Two small gear motors turn and tilt the camera of a pipe crawler, and one pinion should serve both. Its mating brass gears have module 0.5: one has 60 teeth at 20 mm between centres, the other 90 teeth at 27.5 mm, and the thinner is 2.5 mm wide. Both motor shafts are 3 mm thick, with a flat that leaves 2.5 mm over the last 2.6 mm. A slip clutch limits the torque to 0.3 N m. The drives run slowly in clean, dry gas. With two in each camera, that makes 600 pinions a year.

Both centre distances work out to the same 20 teeth: (20 + 60) x 0.25 = 20 mm and (20 + 90) x 0.25 = 27.5 mm. One part therefore fits both motors, which doubles the batch and leaves nothing to mix up.

I make it 2.6 mm wide, the length of the shaft's flat and just enough to cover the thinner gear. When the clutch slips, 0.3 N m at 5 mm radius puts 60 N on a tooth, or 60 / (2.6 x 0.5 x 0.32) = 144 MPa. That is too much for a plastic pinion but suits 303 stainless, which also runs well against brass.

The blank is turned from bar, the bore wire-eroded with the motor's flat and the teeth hobbed, thinned by 0.05 mm for backlash. The flat carries the torque, so the pinion needs no hub or set screw; retaining compound only keeps it from sliding off.

The part in CadQuery (millimetres):

```python
"""Camera pinion."""

import math
import cadquery as cq


def sin(angle):
    return math.sin(math.radians(angle))


def cos(angle):
    return math.cos(math.radians(angle))


FINE_MODULE = 0.5
FINE_PINION = 20
FINE_BACKLASH = 0.05


def d_shape(workplane, d, flat):
    """A shaft's section with one flat, on its +y side."""
    v = flat - d / 2
    u = math.sqrt((d / 2) ** 2 - v**2)
    return workplane.moveTo(-u, v).threePointArc((0, -d / 2), (u, v)).close()


def half_tooth(module, teeth, radius, backlash, shift=0):
    """Half the angle that a 20 degree involute tooth fills at that radius; it flares below the base circle."""
    base = module * teeth / 2 * cos(20)
    at_pitch, here = math.radians(20), math.acos(min(1, base / radius))
    thick = math.pi / 2 + 2 * shift * math.tan(at_pitch) - backlash / module
    return math.degrees(thick / teeth + math.tan(at_pitch) - at_pitch - math.tan(here) + here) * max(1, base / radius) ** 3


def spur_teeth(workplane, module, teeth, backlash):
    """A spur gear's outline, with a tooth on +x."""
    pitch = module * teeth / 2
    radii = (pitch - 1.25 * module, pitch, pitch + module)
    flanks = [[(r * cos(a), r * sin(a)) for r in radii[::-side] for a in [k * 360 / teeth + side * half_tooth(module, teeth, r, backlash)]] for k in range(teeth) for side in (-1, 1)]
    outline = workplane.moveTo(*flanks[0][0]).threePointArc(*flanks[0][1:])
    for start, middle, end in flanks[1:]:
        outline = outline.lineTo(*start).threePointArc(middle, end)
    return outline.close()


gear = spur_teeth(cq.Workplane("XY", origin=(0, 0, 2.4)), FINE_MODULE, FINE_PINION, FINE_BACKLASH).extrude(5 - 2.4)
bore = d_shape(cq.Workplane("XY"), 3, 2.5).extrude(6)

result = gear.cut(bore)
```
